- Closes the nose of a crop-spraying drone over its electronics, and comes off for service. 3,000 a year.
- Datum: centre plane x = 0, ground z = 0, nose toward −y; mm.
- It lands on a gasket, 1.6 thick when squeezed, along a wall with its outside at (±59, −337), (±140, −259), (±142, −193), (±127, −181), (±174, −121) and straight across there. The wall's top is at z = 413 + 0.18y; ahead of y −305 it drops from 358 to 325.5 at y −332.
- M3 threaded seats: (±59, −322, 357), (±126, −254, 381), (±140, −150, 408).
- The tank's front face behind it leans from y −119 at z 391 to y −137 at z 503.
- It also shelters the arm pivots at (±176, −137), whose brackets reach z 377.
- Under it, cables rise to z 410 at (±70, −200), and a controller to z 380 at y −292.
- Sun, spray, daily hosing.

The canopy has to seal on a stepped rim, clear tall cables and survive hosing. A PC-ABS moulding, painted, gives that shape in one piece, with 2.2 mm walls and 1 degree of draft on its skirt.

The roof climbs from about 350 mm above the ground at the nose to about 490 at the tank, in three low crests. Its back edge leans with the tank's face and stays some 2.3 mm off it.

The outline runs wider than the gasket, so that eaves cover the arm pivots. An inner wall therefore follows the gasket and parts the dry room from the open space under the eaves. It is 2.2 mm thick at the gasket, and draft on both faces brings it to about 3.4 mm where it meets the roof at its tallest. The roof can show a sink line there, which does the seal no harm.

Each of the six screws sits in a 7 mm well with a 2.2 mm floor. The floor stops on the threaded seat, so the screws can't crush the gasket beyond its 1.6 mm.

The wells fill when the drone is hosed, and each one's 3.4 mm screw hole leads to a seat inside the dry room, on which the bare floor doesn't seal. So each M3 x 8 screw has a bonded sealing washer under its head, of stainless steel and rubber, 1 mm thick and at most 6.5 mm across, which leaves it 0.25 mm all round in the well. Washer and floor take up 3.2 mm of the screw, and the other 4.8 mm reach into the seat's thread.

The part in CadQuery (millimetres):

```python
"""Canopy."""

import math
import cadquery as cq

SWEEP = 38
WING_X, WING_Y = 164, 165
COLLAR_X = -19
DRAFT = math.tan(math.radians(1))
COVER_WALL = 2.2
CLEAR = {3: 3.4, 4: 4.5, 5: 5.5}  # clearance holes for metric screws
RIM_Z, RIM_RISE = 413, 0.18
NOSE_X, NOSE_Y, NOSE_RIM_Z, NOSE_KINK_Y = 59, -337, 323, -305
CHEEK_X, CHEEK_Y = 140, -259
TAIL_LEVEL_Y = 183
WING_ROOT, WING_TIP, WING_WALL, WING_CORNER = -35, 34, COLLAR_X, 40
COVER_EDGE, COVER_BLEND = -121, 1.9
GASKET_T = 1.6
CANOPY_ROWS = [
    (-345, 341, (55, 339), (107, 330), (122, 325), (150, 314), (192, 297)),
    (-322, 371, (55, 368), (105, 357), (121, 351), (148, 340), (192, 321)),
    (-295, 399, (53, 394), (103, 382), (119, 374), (146, 362), (192, 343)),
    (-260, 428, (50, 421), (99, 409), (117, 395), (143, 378), (192, 357)),
    (-220, 452, (46, 443), (92, 437), (113, 411), (142, 395), (192, 374)),
    (-180, 473, (42, 463), (84, 461), (110, 430), (140, 411), (192, 387)),
    (-140, 491, (38, 480), (76, 483), (108, 448), (138, 426), (192, 395)),
    (-112, 502, (36, 491), (71, 497), (107, 459), (137, 434), (192, 399)),
]
CANOPY_SCREWS = [(59, -322, 357), (126, -254, 381), (140, -150, 408)]  # x, y, top of the threaded seat
WELL_D = 7  # takes a bonded sealing washer, up to 6.5 across, under the screw's head
TANK_LEAN = 0.164


def rim_z(y):
    return RIM_Z + RIM_RISE * y


def on_wing(along, across):
    """A point of the right front wing, in plan."""
    c, s = math.cos(math.radians(SWEEP)), math.sin(math.radians(SWEEP))
    return (WING_X + along * c + across * s, -WING_Y - along * s + across * c)


def both_sides(half):
    """Points of the right half, and their mirror images in the order that closes an outline."""
    return [*half, *[(-p[0], *p[1:]) for p in reversed(half)]]


def inset(outline, by):
    """An anticlockwise outline with each side moved inward."""
    moved = []
    for a, b, c in zip(outline[-1:] + outline[:-1], outline, outline[1:] + outline[:1]):
        u = (cq.Vector(*b) - cq.Vector(*a)).normalized()
        v = (cq.Vector(*c) - cq.Vector(*b)).normalized()
        reach = by / (1 + u.dot(v))
        moved.append((b[0] - (u.y + v.y) * reach, b[1] + (u.x + v.x) * reach))
    return moved


def walled(outline, wall, lean, r=0):
    """An upright prism that has the outline, less wall, at the frame's rim, and narrows upward by lean."""
    wires = [
        cq.Wire.makePolygon([(x, y, rim_z(y) + h) for x, y in inset(outline, wall + lean * h)], close=True)
        for h in (-110, 130)
    ]
    prism = cq.Workplane(obj=cq.Solid.makeLoft(wires, True))
    if r:
        prism = prism.edges().filter(lambda e: abs(e.tangentAt(0.5).z) > 0.9).fillet(r)
    return prism


def beyond(origin, normal, offset):
    """A block that fills the space on the normal's side of a plane."""
    plane = cq.Plane(origin=origin, xDir=(1, 0, 0), normal=normal)
    return cq.Workplane(plane).workplane(offset=offset).rect(2000, 2000).extrude(1000)


def peg(x, y, root, tip, d, draft=DRAFT):
    """An upright boss or core pin that is d across at its tip."""
    wide = d / 2 + draft * abs(tip - root)
    return cq.Solid.makeCone(wide, d / 2, abs(tip - root), cq.Vector(x, y, root), cq.Vector(0, 0, tip - root))


def wing_wall_at(y):
    (x0, y0), (x1, y1) = (on_wing(WING_WALL, across) for across in (WING_ROOT, WING_CORNER))
    return (x0 + (x1 - x0) * (y - y0) / (y1 - y0), y)


NOSE_PLAN = [(NOSE_X, NOSE_Y), (CHEEK_X, CHEEK_Y), on_wing(0, WING_ROOT)]
SEAL_PLAN = both_sides([*NOSE_PLAN, on_wing(WING_WALL, WING_ROOT), wing_wall_at(COVER_EDGE)])
COVER_PLAN = both_sides([*NOSE_PLAN, on_wing(0, WING_TIP), (on_wing(WING_WALL, WING_CORNER)[0] + 3, COVER_EDGE)])


def below_rim(lift=0):
    """All that lies under the frame's rim, which dips at the nose and runs level at the tail."""
    dip = (rim_z(NOSE_KINK_Y) - NOSE_RIM_Z) / (NOSE_KINK_Y - NOSE_Y)
    line = [
        (500, rim_z(TAIL_LEVEL_Y)),
        (TAIL_LEVEL_Y, rim_z(TAIL_LEVEL_Y)),
        (NOSE_KINK_Y, rim_z(NOSE_KINK_Y)),
        (NOSE_Y + 5, NOSE_RIM_Z + 5 * dip - 3),
        (-500, NOSE_RIM_Z + 5 * dip - 3),
    ]
    profile = [(-500, 200), (500, 200), *[(y, z + lift) for y, z in line]]
    return cq.Workplane("YZ").polyline(profile).close().extrude(300, both=True)


def canopy_skin(wall):
    """All that lies under the canopy's top, or wall below it."""
    grid = [[cq.Vector(0, y, ridge), *[cq.Vector(x, y, z) for x, z in points]] for y, ridge, *points in CANOPY_ROWS]
    sections = []
    for k, row in enumerate(grid):
        half = []
        for i, point in enumerate(row):
            along = grid[min(k + 1, len(grid) - 1)][i] - grid[max(k - 1, 0)][i]
            outward = row[min(i + 1, len(row) - 1)] - row[max(i - 1, 0)]
            half.append(point - cq.Vector(0, 0, wall / outward.cross(along).normalized().z))
        left = [cq.Vector(-p.x, p.y, p.z) for p in half]
        top = [left[2], left[1], (left[1] + half[0]) * 0.5, half[0], (half[1] + half[0]) * 0.5, half[1], half[2]]
        base = [half[-1], cq.Vector(half[-1].x, half[-1].y, 280), cq.Vector(left[-1].x, left[-1].y, 280), left[-1]]
        sections.append(
            cq.Wire.assembleEdges(
                [
                    cq.Edge.makeSpline(top),
                    cq.Edge.makeSpline(half[2:]),
                    *[cq.Edge.makeLine(a, b) for a, b in zip(base, base[1:])],
                    cq.Edge.makeSpline(left[:1:-1]),
                ]
            )
        )
    return cq.Workplane(obj=cq.Solid.makeLoft(sections).clean())


def brow(body):
    """The edges where a cover's top meets its skirt."""
    faces = body.faces().vals()
    skirt = [edge for face in faces if abs(face.normalAt().z) < 2 * DRAFT for edge in face.Edges()]
    top = [edge for face in faces if face.normalAt().z > 0.3 for edge in face.Edges()]
    return [edge for edge in top if any(edge.isSame(other) for other in skirt)]


def canopy_body(wall, outline=COVER_PLAN):
    """The canopy's outside, or what lies wall inside that; open downward."""
    body = (
        walled(outline, wall, DRAFT, 2)
        .intersect(beyond((0, COVER_EDGE, rim_z(COVER_EDGE)), (0, -1, -TANK_LEAN), wall))
        .intersect(canopy_skin(wall))
    )
    if not wall:
        body = body.newObject(brow(body)).fillet(COVER_BLEND)
    return body


def cover_rooms():
    """A cover's sealed room, and the rooms under the eaves that reach over the fold joints."""
    return (
        canopy_body(COVER_WALL)
        .intersect(beyond((0, 0, RIM_Z), (0, -RIM_RISE, 1), -40))
        .cut(walled(SEAL_PLAN, 0, -DRAFT))
        .union(canopy_body(COVER_WALL, SEAL_PLAN))
    )


def screw_wells(seats):
    """For the cover's screws: the outsides of the wells, and their bores."""
    outsides = [peg(x, y, z + 40, z, WELL_D + 2 * COVER_WALL - 0.8) for x, y, z in both_sides(seats)]
    bores = [
        peg(x, y, z + 40, z + COVER_WALL, WELL_D).fuse(peg(x, y, z + COVER_WALL + 1, z - 1, CLEAR[3], 0.001))
        for x, y, z in both_sides(seats)
    ]
    return cq.Workplane().newObject(outsides), cq.Workplane().newObject(bores)


def make_canopy():
    wells, bores = screw_wells(CANOPY_SCREWS)
    rooms = cover_rooms().cut(wells)
    return canopy_body(0).cut(below_rim(GASKET_T)).cut(rooms).cut(bores)


result = make_canopy()
```
